This lid closes the left gear case of an indoor robot base and fills the 12 mm between case and deck. Measured from the axle's centreline at the middle of the case's width, x inboard and y lengthwise, the case's top is 88 mm wide and runs from y −95 to 47, round an opening 64 mm wide from −76 to 37. It has M6 threads at x ±38, y −88, −24 and 40, M5 threads at x 0, y −86 and 42, and 4 mm dowels at x ±38, y −56. A 0.5 mm gasket should be squeezed to 0.4 mm. At (24.25, 12) a cam turns 200°: journal 15.9 mm, head 31.4 × 4 mm under the deck, and a 4 mm stop pin at 12 mm radius, 2.3 mm below the head. At 0° the pin lies inboard of the cam's axis, and it turns anticlockwise seen from above. An M10 × 1 filler goes at (22, −64). The M6 screws hang the drive from the deck, with 540 N at its wheel. Five a year.

The lid is a seal, a bearing for the cam and a spacer in the drive's mounting. It is milled from 6061, stiff enough to seal and needing no mould for five a year.

Rubber under the mounting screws would creep and loosen them. The underside is therefore relieved by 0.4 mm between two lands, each 1.5 mm wide, along the long edges. The lands stand on the case metal to metal, and the 0.5 mm gasket between them is squeezed by a fifth.

The cam turns in a 16 mm bore with a 1 mm lead-in for its seal. Its head lies in a 32 mm recess, 4.2 mm deep, so the deck traps it with 0.2 mm of play. A curved slot, 4.2 mm wide and 3 mm deep, takes the stop pin and ends the turn at 0 and 200°.

Outboard of cam and filler the lid is hollowed from below to a 3 mm roof, which saves about 90 g.

CAD program (OpenSCAD, mm):

```openscad
// Left lid.

$fn = 96;
eps = 0.01;

TYRE_D = 320;
AXLE_Z = TYRE_D / 2;
CLEAR_5 = 5.5;
CLEAR_6 = 6.6;
DECK_T = 6;
DECK_TOP = 214;
DECK_UNDER = DECK_TOP - DECK_T;
CASE_HALF = 44;
CASE_FRONT = -95;
CASE_BACK = 47;
CASE_TOP = 36;
CASE_CORNER = 6;
ROOM_Y = [-76, 37];
ROOM_CORNER = 10.5;
GASKET_ROOM = 0.4;
LID_LAND = 1.5;
LID_Z = [CASE_TOP, DECK_UNDER - AXLE_Z];
MOUNT_HOLES = [for (x = [-38, 38], y = [-88, -24, 40]) [x, y]];
LID_HOLES = [[0, -86], [0, 42]];
DOWEL_HOLES = [[-38, -56], [38, -56]];
DOWEL_D = 4;
// hollowed from below, outboard of the cam and the filler
LID_POCKET = [36, ROOM_Y[1] - ROOM_Y[0]];
LID_POCKET_X = -14;
LID_ROOF = 3;
// inboard, y; M10 x 1
FILLER_AT = [22, -64];
FILLER_D = 10;
CAM_AT = [24.25, 12];
CAM_TURN = 200;
CAM_JOURNAL = 16;
// the head lies in the lid's top, under the deck
CAM_HEAD = 32;
CAM_HEAD_Z = 43.8;
CAM_LEAD_IN = 1;
STOP_PIN_D = 4;
STOP_PIN_R = 12;
STOP_SLOT_W = 4.2;
STOP_SLOT_DEEP = 3;
STOP_SLOT_SHORT = (STOP_SLOT_W - STOP_PIN_D) / 2 / STOP_PIN_R * 180 / PI;  // so that the pin meets the slot's ends at 0 and CAM_TURN

// Points along an arc, without its last one.
function arc(centre, r, from, to) =
    let (n = ceil($fn * abs(to - from) / 360))
    [for (i = [0 : n - 1])
        let (a = from + (to - from) * i / n)
        centre + r * [cos(a), sin(a)]];

module case_outline() {
    hull() {
        translate([-CASE_HALF, CASE_FRONT])
            square([2 * CASE_HALF, CASE_BACK - CASE_FRONT - CASE_CORNER]);
        for (side = [-1, 1])
            translate([side * (CASE_HALF - CASE_CORNER), CASE_BACK - CASE_CORNER])
                circle(CASE_CORNER);
    }
}

module stop_slot() {
    start = STOP_SLOT_SHORT;
    end = CAM_TURN - STOP_SLOT_SHORT;
    r = STOP_SLOT_W / 2;
    polygon(concat(
        arc([0, 0], STOP_PIN_R + r, start, end),
        arc(STOP_PIN_R * [cos(end), sin(end)], r, end, end + 180),
        arc([0, 0], STOP_PIN_R - r, end, start),
        arc(STOP_PIN_R * [cos(start), sin(start)], r, start + 180, start + 360)
    ));
}

module lid_pocket() {
    translate([LID_POCKET_X, (ROOM_Y[0] + ROOM_Y[1]) / 2])
        offset(r = ROOM_CORNER)
            square([LID_POCKET[0] - 2 * ROOM_CORNER, LID_POCKET[1] - 2 * ROOM_CORNER], center = true);
}

module through_holes(points, d) {
    for (p = points)
        translate([p[0], p[1], LID_Z[0] - eps])
            cylinder(d = d, h = LID_Z[1] - LID_Z[0] + 2 * eps);
}

module cam_seat() {
    translate([CAM_AT[0], CAM_AT[1], CAM_HEAD_Z]) {
        cylinder(d = CAM_HEAD, h = LID_Z[1] - CAM_HEAD_Z + eps);
        translate([0, 0, -CAM_LEAD_IN])
            cylinder(r1 = CAM_JOURNAL / 2, r2 = CAM_JOURNAL / 2 + CAM_LEAD_IN + eps, h = CAM_LEAD_IN + eps);
        translate([0, 0, -STOP_SLOT_DEEP])
            linear_extrude(STOP_SLOT_DEEP + eps)
                stop_slot();
    }
    through_holes([CAM_AT], CAM_JOURNAL);
}

module lid() {
    difference() {
        translate([0, 0, LID_Z[0]])
            linear_extrude(LID_Z[1] - LID_Z[0])
                case_outline();

        // room for the gasket, between the lands at the sides
        translate([-(CASE_HALF - LID_LAND), CASE_FRONT - eps, LID_Z[0] - eps])
            cube([2 * (CASE_HALF - LID_LAND), CASE_BACK - CASE_FRONT + 2 * eps, GASKET_ROOM + eps]);

        translate([0, 0, LID_Z[0] - eps])
            linear_extrude(LID_Z[1] - LID_Z[0] - LID_ROOF + eps)
                lid_pocket();

        through_holes(MOUNT_HOLES, CLEAR_6);
        through_holes(LID_HOLES, CLEAR_5);
        through_holes(DOWEL_HOLES, DOWEL_D + 0.1);
        through_holes([FILLER_AT], FILLER_D);

        cam_seat();
    }
}

lid();
```
